Dusty air rises from a moving roller housing into a fixed bin, and needs a tight, flexible passage between them; heights are from the floor, y is forward from the robot's centre, and all the openings and the seal are centred 5 mm to the right of it. The housing ends in a collar at height 43, with an opening 70 by 11.4 mm centred at y 15 and a 2 mm rim; above it a 3 mm plate from 52 to 55 has a hole 70 by 13.5 centred at y 18.75, and a foam seal 74 by 17.2, centred at y 19.1, presses down on the passage at height 56.3. Behind the passage a fixed wall leans forward as it rises, from y -13.3 at height 24 to y 6 at 52. The housing swings about y 82, height 18.5, so the collar rises 6.4 and sinks 1.8. Its weight gives only 93 N mm to pull it down, suction reaches 4,000 Pa, and 100,000 are needed yearly.

A plain sleeve would buckle when the gap of 9 mm shrinks to under 3, so this is a bellows with one fold. Silicone stays soft and can be stripped off the mould's core in spite of the fold. The fold swells to 94 by 26 mm halfway up, and its wall is 0.6 thick. The estimate is 74 N mm at full drop, below the 93 available, and is to be tested. At rest the fold's rear clears the leaning wall by only 0.2 mm, and it will rub there as the housing rises; the test must look for wear too.

Both ends are held, or suction would draw the thin walls inward. The foot caps the collar's rim with a 1 mm skirt and is bonded there. The neck is 1.1 thick, 0.2 oversize all round in the plate's hole, and sits like a grommet under a flange of 75.2 by 18.4 that gives the foam an even seat.

With the inlet fully blocked, at 4,000 Pa, the rear of the fold may turn inward; a thicker wall would cure that but hold the housing up.

The part in FreeCAD (millimetres):

```python
"""Throat."""

import math
import FreeCAD as App
import Part
from FreeCAD import Vector

WALL = 3
ROLLER_X = 5
INLET_X = (-30, 40)
INLET_Y = (12, 25.5)
COLLAR_Y = (9.3, 20.7)
COLLAR_TOP = 43
WELL_ROOF = 52
THROAT_T, THROAT_FOLD, THROAT_FOLD_Z = 0.6, (ROLLER_X, 16.5, 94, 26, 8), (COLLAR_TOP + WELL_ROOF) / 2  # the bellows' wall; its fold: x, y, long, wide, corner
THROAT_FOOT, THROAT_NECK = (2, 1), (1.1, 0.2)  # the foot's seat and skirt; the neck's wall, and what it is tight by
BIN_SHELF = 58.4
SEAL_SHUT = 2.1
INLET_GASKET = (74, 17.2)
INLET_GASKET_Y = 19.1


def rect(x0, x1, y0, y1, r):
    return x0, x1, y0, y1, r


def around(x, y, long, wide, r):
    return rect(x - long / 2, x + long / 2, y - wide / 2, y + wide / 2, r)


def outline(ring, inset=0, z=0):
    """A closed wire around a rectangle (x0, x1, y0, y1, radius), moved inward by inset."""
    x0, x1, y0, y1, r = ring
    x0, x1, y0, y1, r = x0 + inset, x1 - inset, y0 + inset, y1 - inset, r - inset
    m = r * (1 - math.sqrt(0.5))
    ends = [
        (Vector(x0, y0 + r, z), Vector(x0 + m, y0 + m, z), Vector(x0 + r, y0, z)),
        (Vector(x1 - r, y0, z), Vector(x1 - m, y0 + m, z), Vector(x1, y0 + r, z)),
        (Vector(x1, y1 - r, z), Vector(x1 - m, y1 - m, z), Vector(x1 - r, y1, z)),
        (Vector(x0 + r, y1, z), Vector(x0 + m, y1 - m, z), Vector(x0, y1 - r, z)),
    ]
    edges = []
    for (start, middle, end), following in zip(ends, ends[1:] + ends[:1]):
        edges.append(Part.Arc(start, middle, end).toShape())
        edges.append(Part.LineSegment(end, following[0]).toShape())
    return Part.Wire(edges)


def block(ring, z0, z1, inset=0):
    """The outline at z0, raised to z1."""
    return Part.Face(outline(ring, inset, z0)).extrude(Vector(0, 0, z1 - z0))


WELL_TOP = WELL_ROOF + WALL


def throat_rings():
    """The outlines of the throat's foot, fold and neck."""
    return rect(*INLET_X, *COLLAR_Y, 4), around(*THROAT_FOLD), rect(*INLET_X, *INLET_Y, 4)


def throat_inside(top):
    """The seat for the housing's collar, and the air's way from there up to this height."""
    (foot, fold, neck), (seat, skirt), (wall, tight) = throat_rings(), THROAT_FOOT, THROAT_NECK
    low, high = COLLAR_TOP + THROAT_T, WELL_ROOF - 0.5
    rings = [outline(foot, -seat - 0.1, low), outline(fold, THROAT_T, THROAT_FOLD_Z - 0.1), outline(fold, THROAT_T, THROAT_FOLD_Z + 0.1), outline(neck, tight, high)]
    ends = [block(foot, COLLAR_TOP - skirt, COLLAR_TOP, inset=-seat), block(foot, COLLAR_TOP, low), block(neck, high, top, inset=wall - tight)]
    return Part.makeLoft(rings, True, True).multiFuse(ends).removeSplitter()


(foot, fold, neck), (seat, skirt), tight, top = throat_rings(), THROAT_FOOT, THROAT_NECK[1], BIN_SHELF - SEAL_SHUT
bands = [(foot, -seat - THROAT_T, COLLAR_TOP - skirt, COLLAR_TOP + 0.2), (fold, 0, THROAT_FOLD_Z - 0.5, THROAT_FOLD_Z + 0.5), (neck, -tight, WELL_ROOF, WELL_TOP)]
# a bellows of one fold, 50 Shore A: its foot is bonded on the housing's collar, and its neck sits in the chassis like a grommet
throat = Part.makeLoft([outline(ring, inset, z) for ring, inset, *heights in bands for z in heights], True, True)
throat = throat.fuse(block(around(ROLLER_X, INLET_GASKET_Y, *INLET_GASKET, 1), WELL_TOP, top, inset=-0.6)).removeSplitter()
throat = throat.cut(throat_inside(top))

result = throat
Part.show(result)
```
